A sliding roof shutter is driven by a curved rack along its middle. Two of these pieces, one each side of the rack, tie it to the shutter's skin; 60 a year. Radii are from the centre of the dome, angles from the front horizon with the shutter open.

The skin is formed ASA with an inner radius of 1,795 mm. The rack is aluminium, 8 mm thick, and runs from 100.8° to about 171.4°. Its M6 holes lie at 1,772 mm, at 108, 123, 138, 153 and 168°. Only the one at 138° is round; the others are slots, so that skin and rack can grow apart. The pinion is 11 mm wide, wider than the rack, and reaches out to 1,748 mm. It drives the rack with up to 745 N. Cross ribs butt against the outer faces, the last at 171.7°.

Each spine is glued to the skin, so it is of the same ASA and grows with it. It is a flat arc, cut on a router from 8 mm sheet, with its holes drilled in a jig to match the rack. A laser would melt the edge of ASA this thick, and its fumes are poisonous.

The outer edge follows the skin less a 0.1 mm glue line. The inner edge is at 1,755 mm. The pinion is wider than the rack and would cut into anything nearer, and this leaves it 7 mm. The resulting 40 mm depth also stiffens the skin along its length.

All five holes are round, 6.1 mm, since the rack has the slots. The bolt at 138° may have to take the whole drive force: 745 N on two spines is 745 / (2 × 6.1 × 8) = 7.6 MPa, well within ASA's strength. The arc runs from the rack's start to 171.9°, far enough to back the last cross rib.

The part in OpenSCAD (millimetres):

```openscad
// Spine. The rack is bolted between two of these.

$fn = 96;
ARC_STEPS = 360;  // facets along each long edge
eps = 0.01;

BOND = 0.1;  // glue line or weld gap under a formed panel and at its trimmed edges
RING_T = 8;
UPPER_R = 1805;
UPPER_T = 10;
UPPER_RIB_ANGLES = [104.2, 137, 171.7];
SHUTTER_RIB_W = 40;
LIP_T = 8;
SHUTTER_BOLT_ANGLES = [108:15:168];
RACK_BOLT_R = 1772;
RACK_TEETH = 872;
RACK_AHEAD = 4;
PINION_ANGLE = 102.5;

UPPER_IN = UPPER_R - UPPER_T;
RACK_START = PINION_ANGLE - RACK_AHEAD * 360 / RACK_TEETH;
SPINE_X = RING_T / 2 + LIP_T;

function leg(hypotenuse, other) = sqrt(hypotenuse^2 - other^2);

function polar(r, a) = [r * cos(a), r * sin(a)];

function arc(r, a, b) = [for (i = [0:ARC_STEPS]) polar(r, a + (b - a) * i / ARC_STEPS)];

module band(inner, outer, a, b) {
    polygon(concat(arc(outer, a, b), arc(inner, b, a)));
}

difference() {
    linear_extrude(LIP_T, center = true)
        band(UPPER_IN - SHUTTER_RIB_W, leg(UPPER_IN, SPINE_X) - BOND, RACK_START, UPPER_RIB_ANGLES[2] + 0.2);

    for (a = SHUTTER_BOLT_ANGLES)
        translate(polar(RACK_BOLT_R, a))
            cylinder(d = 6.1, h = LIP_T + 2 * eps, center = true);
}
```
